- Covers the dust bin and most of the top of a round robot vacuum. It is what the buyer sees first.
- Datum: body axis, floor z = 0, front +y; mm.
- It lies on a domed deck, apex z 77.5, radius 2050, out to radius 129.5. A V groove 1.4 deep runs in the deck from the front rim round behind the button and back. Its valley comes from (±53, 130), beyond the rim, through (±45, 103), (±37.5, 77), (±26, 47.5), (±16.5, 34) and (±8.5, 29.5) to (0, 28); it is 8 to 14.5 wide, widest behind the button. The edge next to the button keeps 4 to 5 from the valley; the outer edge lies 4 from it along the sides and 10 at (0, 28).
- Four slots in the deck, 10 along x by 5.1, at (±89, 69) and (±89, -65). They open at z 71.5, in the flat floors of round dishes, and their lower edges are at z 66.5; below that is free to z 64.
- A shield-shaped button frame, 39 × 45, its narrow end to the rear, stands through it from y 59.5 to 104.5.
- A finger hollow in the deck lies behind y -114.
- Stays on when the robot is turned over; comes off by fingertip.
- Needs space for a badge of about 75 × 15 behind the centre.
- Nothing above z 80. Yearly need: 50,000.

This is a visible face made 50,000 times a year, so it is moulded in ABS in a polished cavity. It is a disc of radius 128 mm and 2.2 mm thick, domed with the deck and held 0.3 mm above it. The sheet follows the V groove at nearly constant thickness, which avoids a thick band along it.

Four split pegs hold it. In each, a central post with shoulders stands on the dish's floor and sets the height. The outer prong carries a barb that catches 0.4 mm under the slot's lower edge. The prong is 0.95 mm thick. It bends over the 6.5 mm up to a narrow step at its root, and less freely beside this step, up to the sheet, 8.6 mm in all. The strain therefore lies between 1.5 × 0.95 × 0.4 / 8.6² = 0.8 % and 1.5 × 0.95 × 0.4 / 6.5² = 1.3 %, which suits a catch opened by hand. The barbs need two slides in the mould.

Solid posts would spoil the face. Each would be a block of 4.4 × 4.6 mm under a 2.2 mm sheet, where a rib should be no thicker than about 60 % of the sheet, or 1.3 mm, so four sink marks would show in the polished surface. Each post is therefore a cross of two ribs 1.2 mm thick, within that outline; the rib that runs from front to rear is longer above the dish's floor, and forms the shoulders. A barb as wide as its prong, 4 mm, would make the whole prong 1.6 mm thick where it meets the sheet, which is also too much: each barb, with the step above it, is 1.2 mm wide, which leaves the prong about 1 mm thick on either side of it.

A raised tab at the rear rim, over the finger hollow, shows where to lift. The badge field is 80 × 17.5 mm and sunk 0.7.

The model, in CadQuery:

```python
"""Lid."""

import math
import cadquery as cq

DRAFT = 1.0
FINE_DRAFT = 0.6
BODY_R, HEIGHT = 150, 80
SEAM = 26
DECK_Z = 77.5
DOME_R = 2050
TOWER_Z = 60
LID_R, LID_T, LID_GAP = 128, 2.2, 0.3
LID_TOP = LID_GAP + LID_T  # above the deck
BADGE_W, BADGE_H, BADGE_Y, BADGE_SINK = 80, 17.5, -77, 0.7
TAB_W, TAB_L, TAB_RISE = 25, 15, 1.4
GROOVE_DEPTH = 1.4
GROOVE_ROUND = 0.6  # radius of its valley
GROOVE = [((57, 129), (53, 130), (47.5, 131)), ((49, 102), (45, 103), (40.5, 104)), ((41, 76), (37.5, 77), (33.5, 78)),
          ((29.5, 45), (26, 47.5), (22.5, 50)), ((20, 28), (16.5, 34), (14.5, 38)), ((10.5, 20.5), (8.5, 29.5), (7.5, 34)),
          ((0, 18), (0, 28), (0, 32.5))]
SOCKETS = [(x, y) for x in (-89, 89) for y in (-65, 69)]
DISH_Z = 71.5
PEG_W, PEG_T, PEG_POST, PEG_TIP = 10, 4.6, 4.4, 64.5
PEG_RIB = 1.2  # thickness of the posts' ribs and width of the barbs: little enough to leave no sink marks
PRONG_T, PRONG_ROOT, SOCKET_END, BARB = 0.95, 73.2, 66.5, 0.4
BUTTON_NOSE = 104.5
BUTTON_TAIL = 59.5
BUTTON_NOSE_R, BUTTON_CORNER_R, BUTTON_TAIL_R, BUTTON_SPREAD = 45, 9, 9.5, 21.5


def oblong(w, h, r=0.0):
    plan = cq.Sketch().rect(w, h)
    return plan.vertices().fillet(r).reset() if r else plan


def hanging(x, y, w, h, z0, z1, draft=DRAFT, r=0.0):
    """A w by h block at (x, y) that narrows on its way down from z0 to z1."""
    # On the YX plane, which faces down, the local x axis runs along y.
    return cq.Workplane("YX", origin=(x, y, z0)).placeSketch(oblong(h, w, r)).extrude(z0 - z1, taper=draft)


def deck_z(r, lift=0.0):
    """Height of the deck's dome, or of a face that lies lift above it."""
    return DECK_Z - DOME_R + math.sqrt((DOME_R + lift) ** 2 - r ** 2)


def dome(lift):
    """All that lies under the deck's dome, raised by lift."""
    ball = (
        cq.Workplane("XY")
        .sphere(DOME_R + lift)
        .rotate((0, 0, 0), (0, 1, 0), 90)
        .translate((0, 0, DECK_Z - DOME_R))
    )
    return cq.Workplane("XY").box(2 * BODY_R, 2 * BODY_R, HEIGHT + 5, centered=(True, True, False)).intersect(ball)


def v_groove(lift):
    """The wedge that runs round the button's island, its edges in the dome at lift."""
    rows = GROOVE + [[(-x, y) for x, y in row] for row in GROOVE[-2::-1]]
    steps = [0.0]
    for a, b in zip(rows, rows[1:]):
        steps.append(steps[-1] + math.dist(a[1], b[1]))
    curves = [
        cq.Edge.makeSpline(
            [cq.Vector(*row[k], deck_z(math.hypot(*row[k]), lift) - sink) for row in rows], parameters=steps
        )
        for k, sink in enumerate((0, GROOVE_DEPTH, 0))
    ]
    sections = []
    for k in range(31):
        outer, valley, inner = (c.positionAt(steps[-1] * k / 30, mode="parameter") for c in curves)
        wedge = cq.Face.makeFromWires(
            cq.Wire.makePolygon(
                [valley + (outer - valley) * 1.5, valley, valley + (inner - valley) * 1.5], close=True
            )
        )
        corner = min(wedge.Vertices(), key=lambda v: (v.Center() - valley).Length)
        sections.append(wedge.fillet2D(GROOVE_ROUND, [corner]).outerWire())
    return cq.Workplane(obj=cq.Solid.makeLoft(sections))


def button_plan(grow=0.0):
    """The bezel's shield shape."""
    spread = math.radians(BUTTON_SPREAD)
    apex = BUTTON_TAIL + BUTTON_TAIL_R - (BUTTON_TAIL_R + grow) / math.sin(spread)
    wide = (BODY_R - apex) * math.tan(spread)
    return (
        cq.Sketch()
        .polygon([(0, apex), (wide, BODY_R), (-wide, BODY_R), (0, apex)])
        .push([(0, BUTTON_NOSE - BUTTON_NOSE_R)])
        .circle(BUTTON_NOSE_R + grow, mode="i")
        .reset()
        .vertices(">Y")
        .fillet(BUTTON_CORNER_R + grow)
        .reset()
        .vertices("<Y")
        .fillet(BUTTON_TAIL_R + grow)
        .reset()
    )


def make_lid():
    edge, top = deck_z(LID_R, LID_GAP), deck_z(LID_R, LID_TOP)
    lid = (
        cq.Workplane("XY", origin=(0, 0, TOWER_Z))
        .circle(LID_R + 3)
        .extrude(HEIGHT + 2 - TOWER_Z)
        .intersect(dome(LID_TOP))
        .cut(dome(LID_GAP))
        .union(v_groove(LID_GAP))
        .cut(v_groove(LID_TOP))
    )

    # The finger tab, with its arrowhead.
    foot, crown = oblong(TAB_W + 3, 2 * TAB_L + 3, 7), oblong(TAB_W - 9, 2 * TAB_L - 6, 2.5)
    tab = (
        cq.Workplane("XY", origin=(0, -LID_R, top - 0.4))
        .placeSketch(foot, crown.moved(cq.Location(cq.Vector(0, 0, TAB_RISE + 0.4))))
        .loft(ruled=True)
    )
    arrow = (
        cq.Workplane("XY", origin=(0, -LID_R, top + TAB_RISE))
        .polyline([(-3, 5), (3, 5), (0, 10.5)])
        .close()
        .extrude(0.3)
    )
    outline = (
        cq.Workplane("XZ")
        .polyline([(0, SEAM), (LID_R - 1, SEAM), (LID_R, edge), (LID_R - 0.25, HEIGHT + 1), (0, HEIGHT + 1)])
        .close()
        .revolve(360, (0, 0, 0), (0, 1, 0))
    )
    lid = lid.union(tab).union(arrow).intersect(outline)

    badge = (
        cq.Workplane("XY", origin=(0, BADGE_Y, edge))
        .slot2D(BADGE_W, BADGE_H)
        .extrude(HEIGHT - edge)
        .cut(dome(LID_TOP - BADGE_SINK))
    )
    button = cq.Workplane("XY", origin=(0, 0, edge)).placeSketch(button_plan(0.3)).extrude(HEIGHT + 1 - edge)
    lid = lid.cut(badge).cut(button)

    # Split pegs: a cross-shaped post whose shoulders stand on the socket's floor, between two prongs. The outer prong has a narrow barb.
    for x, y in SOCKETS:
        root, out = deck_z(math.hypot(x, y), LID_GAP + LID_T / 2), math.copysign(1, x)
        # of this outline, only two crossed ribs remain
        ribs = hanging(x, y, PEG_W, PEG_RIB, root, PEG_TIP, FINE_DRAFT).union(
            hanging(x, y, PEG_RIB, PEG_W, root, PEG_TIP, FINE_DRAFT)
        )
        post = (
            hanging(x, y, PEG_POST, PEG_T, root, PEG_TIP + 0.8, FINE_DRAFT, 0.8)
            .union(hanging(x, y, PEG_POST - 0.4, PEG_T - 0.4, PEG_TIP + 0.8, PEG_TIP, 30, 0.6))
            .union(hanging(x, y, 1.4, PEG_T + 3, root, DISH_Z))
            .intersect(ribs)
        )
        lid = lid.union(post)
        face, tip = PEG_W / 2 - 0.15, PEG_W / 2 + BARB
        back = [(face - PRONG_T + 0.1, PEG_TIP), (face - PRONG_T, root)]
        plain = [(face + 0.1, root), (face, PEG_TIP + 1), (face - 0.2, PEG_TIP)]
        barbed = [(tip + 0.1, root), (tip + 0.05, PRONG_ROOT), (face, PRONG_ROOT - 0.8), (face, SOCKET_END + 0.2),
                  (tip, SOCKET_END - 0.6), (tip, SOCKET_END - 0.8), (face - 0.1, PEG_TIP)]
        for s, prong, half in ((out, plain, PEG_T / 2 - 0.3), (out, barbed, PEG_RIB / 2), (-out, plain, PEG_T / 2 - 0.3)):
            lid = lid.union(
                cq.Workplane("XZ", origin=(x, y, 0))
                .polyline([(s * u, z) for u, z in prong + back])
                .close()
                .extrude(half, both=True)
            )
    return lid


result = make_lid()
```
